Front half of a disinfection robot's skin. Heights are above the floor, y forward from the column's axis, azimuths either way from the front.
- Meets the rear half at y = 0: outside radius 270 from 149 to 258, 225 from 334 to 1,135, a cone between; its lower corner is rounded by 40, its upper one by 120.
- The cover above is cut by a plane that passes y = 177 at the joint and falls forward at 53°.
- Revolving panels at ±60°: openings 156 wide, 408 to 1,055.
- Laser scanner, at y = 205, looks out from 258 to 287 through a slot that reaches ±80°; from there it sees about 240°.
- Flat touch screen: face 87 x 155, body 100 x 168, centred at 915. Camera: face 79 x 17, at 780.
- Stop button for a 22.3 hole, within easy reach, 47 deep behind.
- Sonars M19 at ±22°, 436 high; M5 screws at ±36°, 240 high.
- Behind each seam, at ±90°, the frame has an upright bar, 10 wide, from 404 to 1,059, its face at radius 221.7. Hooks bonded behind the shell's edge at 550, 730 and 910 slide into its groove; lugs bonded inside at ±68° are screwed to the frame at 1,065.
- Wiped daily, lit by UV-C of 254 nm; a hand pushes with 50 N.
- 400 a year.

This is a large, thin shell in modest numbers, so it is vacuum formed from ASA. Over the half round and the plug's two ends the sheet draws to about twice its area, so it starts 6 mm thick to leave a wall of 3 mm on average. ASA stands daylight and wiping. UV-C is harsher: in time it yellows ASA and makes its surface brittle. Before the plug is ordered, a sample of the sheet must take the dose of its years in service and still bend without cracks. Split at y = 0, it leaves the plug forward without undercuts.

The screen decides the front. Behind a wall of 222 mm inside radius its flat body, 100 mm wide, would stand 5.7 mm off in the middle. I therefore raise a shield from the column, flat for 52 mm each side of the middle, crowned beyond, with flanks drafted 20°. Screen and camera lie on that flat.

The shield ends at the 53° plane that the cover above continues. The stop button sits there, about 1,075 mm high, where a hand comes down on it. Outward creases are rounded by 10 mm, the one round the shield's face by 15 mm, so the sheet does not thin out sharply and wipes clean. The valley where the shield's flanks meet the column, at about 145°, would hold dirt if it were sharp, so it has a radius of 10 mm too; behind the 3 mm wall that makes 13 mm on the plug.

Windows are routed after forming, with 4 mm corners, and round holes are drilled. The edge stops 0.15 mm short of y = 0, half the seam's gap.

Between each panel's opening and the seam only a strip 38 mm wide and 647 mm long is left. Alone it would fold under a hand's 50 N, so it leans on the frame's bar, 0.3 mm behind it. A push right beside the opening also twists it on its three hooks; that is the weakest spot, to be tried on the first shell.

The model, in CadQuery:

```python
"""Front shell."""

import math
import cadquery as cq

WALL = 3  # all formed and rolled covers
SEAM = 0.3  # between covers that meet edge to edge
PANEL_PLAY = 0.5
COLUMN_R = 225
BASE_R = 270
SHELL_LOW, SHELL_HIGH = 149, 1135
COWL_LOW, COWL_HIGH, COWL_ROUND, COWL_BLEND = 258, 334, 40, 120  # the cowl's two corners and their radii
SLOPE_Y, SLOPE_ANGLE, CREASE = 177, 53, 10  # the slope leaves the shells' top edge at this y
BULGE_ROOT, BULGE_HALF, BULGE_CHIN, BULGE_DRAFT = 160, 138, 622, 20
BULGE_ROUND = 15  # more than CREASE, so that the slope's rim can run round it
FACE_Y, FACE_Z, FACE_LEAN, FACE_FLAT, FACE_CROWN = 228, 520, 2.4, 52, 110
BAYS = (60, 180, 300)
WINDOW_W, WINDOW_LOW, WINDOW_HIGH, WINDOW_ROUND = 156, 408, 1055, 4
SLOT_LOW, SLOT_HIGH, SLOT_END, SLOT_LAP = 258, 287, 88, 150  # the scanner's slot
DISPLAY_Z, DISPLAY_W, DISPLAY_H = 915, 88, 156  # 7 inch, upright
CAMERA_Z, CAMERA_W, CAMERA_H = 780, 80, 18
STOP_X, STOP_DOWN, STOP_HOLE = 65, 75, 22.3  # the stop button, down the slope; IEC 60947-5-1 hole D22
FITTING_D = 19
FRONT_SONAR_Z = 436
FRONT_SONARS_AT = (22, 338)
SHELL_SCREW_Z, TABS_AT = 240, (36, 324)
INNER_R = COLUMN_R - WALL
RIGHT = (1, 0, 0)
CLEAR = {3: 3.4, 4: 4.5, 5: 5.5, 6: 6.6, 8: 9}  # ISO 273, medium


def sin(angle):
    return math.sin(math.radians(angle))


def cos(angle):
    return math.cos(math.radians(angle))


def window(azimuth, left, right, low, high):
    """An opening through the covers, cut along the radius at that azimuth."""
    return (
        cq.Workplane("XY")
        .box(right - left, COLUMN_R, high - low)
        .edges("|Y")
        .fillet(WINDOW_ROUND)
        .translate(((left + right) / 2, (INNER_R + COLUMN_R) / 2 - INNER_R / 2 + INNER_R / 2 - INNER_R / 2 + INNER_R / 2, (low + high) / 2))
        .rotate((0, 0, 0), (0, 0, 1), -azimuth)
    )


def radial_hole(diameter, azimuth, radius, z):
    """A cutter for a hole along the radius at that azimuth."""
    way = (sin(azimuth), cos(azimuth), 0)
    plane = cq.Plane(origin=(radius * way[0], radius * way[1], z), xDir=(0, 0, 1), normal=way)
    return cq.Workplane(plane).circle(diameter / 2).extrude(2 * WALL, both=True)


SLOPE = cq.Plane((0, SLOPE_Y, SHELL_HIGH), RIGHT, (0, sin(SLOPE_ANGLE), cos(SLOPE_ANGLE)))
CROWN = cq.Plane((0, FACE_Y, FACE_Z), RIGHT, (0, sin(FACE_LEAN), cos(FACE_LEAN)))  # across the shield's face


def creases(body):
    """The sharp edges of a solid."""
    solid = body.val()

    def sharp(edge):
        middle = edge.positionAt(0.5)
        normals = [face.normalAt(middle) for face in edge.ancestors(solid, "Face").Faces()]
        return len(normals) == 2 and normals[0].dot(normals[1]) < 0.99

    return body.edges().filter(sharp)


def column(depth):
    """Column and cowl, less a wall of that depth."""
    drop = depth * math.tan(math.atan2(BASE_R - COLUMN_R, COWL_HIGH - COWL_LOW) / 2)
    low, high = COWL_LOW - drop, COWL_HIGH - drop
    return (
        cq.Workplane("XZ")
        .polyline(
            [
                (0, SHELL_LOW - 50),
                (BASE_R - depth, SHELL_LOW - 50),
                (BASE_R - depth, low),
                (COLUMN_R - depth, high),
                (COLUMN_R - depth, SHELL_HIGH + 50),
                (0, SHELL_HIGH + 50),
            ]
        )
        .close()
        .revolve(360, (0, 0, 0), (0, 1, 0))
        .edges(cq.selectors.NearestToPointSelector((0, 0, low)))
        .fillet(COWL_ROUND - depth)
        .edges(cq.selectors.NearestToPointSelector((0, 0, high)))
        .fillet(COWL_BLEND + depth)
    )


def bulge(depth):
    """The shield on the front, less a wall of that depth."""
    height = 110
    root = 2 * (BULGE_HALF - depth / cos(BULGE_DRAFT))
    tip = root - 2 * height * math.tan(math.radians(BULGE_DRAFT))
    crown = (  # flat in the middle, crowned at the sides
        cq.Workplane(CROWN)
        .workplane(offset=-100)
        .center(0, -150)
        .rect(2 * (FACE_FLAT + FACE_CROWN - depth), 300 - 2 * depth)
        .extrude(900)
        .edges(cq.selectors.ParallelDirSelector(CROWN.zDir))
        .fillet(FACE_CROWN - depth)
    )
    shield = (
        cq.Workplane("ZX", origin=(0, BULGE_ROOT, BULGE_CHIN + 400))
        .slot2D(800 + root, root)
        .workplane(offset=height)
        .slot2D(800 + tip, tip)
        .loft()
        .intersect(crown)
    )
    return (
        creases(shield)
        .filter(lambda edge: edge.Center().y > BULGE_ROOT + 1 and edge.Center().z < SHELL_HIGH + 50)
        .fillet(BULGE_ROUND - depth)
    )


def hull(depth):
    """Column and shield with the slope cut across their front, less a wall of that depth."""
    top = cq.Workplane("XY", origin=(0, 0, SHELL_HIGH + 40)).rect(1000, 1000).extrude(500)
    front = cq.Workplane(SLOPE).workplane(offset=-depth).rect(1000, 1000).extrude(500)
    body = column(depth).union(bulge(depth)).cut(top)
    return (
        creases(body)
        .filter(lambda edge: BULGE_CHIN - BULGE_HALF < edge.Center().z < SHELL_HIGH)
        .fillet(CREASE + depth)  # before the slope, whose rim then runs on through it
        .cut(front)
        .faces(cq.selectors.ParallelDirSelector(SLOPE.zDir))
        .edges("not >Z")
        .fillet(CREASE - depth)
    )


def tall_window(azimuth):
    return (azimuth, -WINDOW_W / 2, WINDOW_W / 2, WINDOW_LOW, WINDOW_HIGH)


FRONT_WINDOWS = [
    tall_window(BAYS[0]),
    (BAYS[0], -SLOT_LAP, SLOT_END, SLOT_LOW, SLOT_HIGH),
    tall_window(BAYS[2]),
    (BAYS[2], -SLOT_END, SLOT_LAP, SLOT_LOW, SLOT_HIGH),
    (0, -DISPLAY_W / 2, DISPLAY_W / 2, DISPLAY_Z - DISPLAY_H / 2, DISPLAY_Z + DISPLAY_H / 2),
    (0, -CAMERA_W / 2, CAMERA_W / 2, CAMERA_Z - CAMERA_H / 2, CAMERA_Z + CAMERA_H / 2),
    (0, -SLOT_LAP, SLOT_LAP, SLOT_LOW, SLOT_HIGH),
]

front_half = (  # the halves butt at the sides
    cq.Workplane("XY")
    .box(4 * BASE_R, 2 * BASE_R, SHELL_HIGH - SHELL_LOW, centered=(True, False, False))
    .translate((0, SEAM / 2, SHELL_LOW))
)
shell = hull(0).cut(hull(WALL)).intersect(front_half)
for opening in FRONT_WINDOWS:
    shell = shell.cut(window(*opening))
shell = shell.cut(cq.Workplane(SLOPE).center(STOP_X, STOP_DOWN).circle(STOP_HOLE / 2).extrude(2 * WALL, both=True))
for azimuth in TABS_AT:
    shell = shell.cut(radial_hole(CLEAR[5], azimuth, BASE_R, SHELL_SCREW_Z))
for azimuth in FRONT_SONARS_AT:
    shell = shell.cut(radial_hole(FITTING_D + PANEL_PLAY, azimuth, COLUMN_R, FRONT_SONAR_Z))

result = shell
```
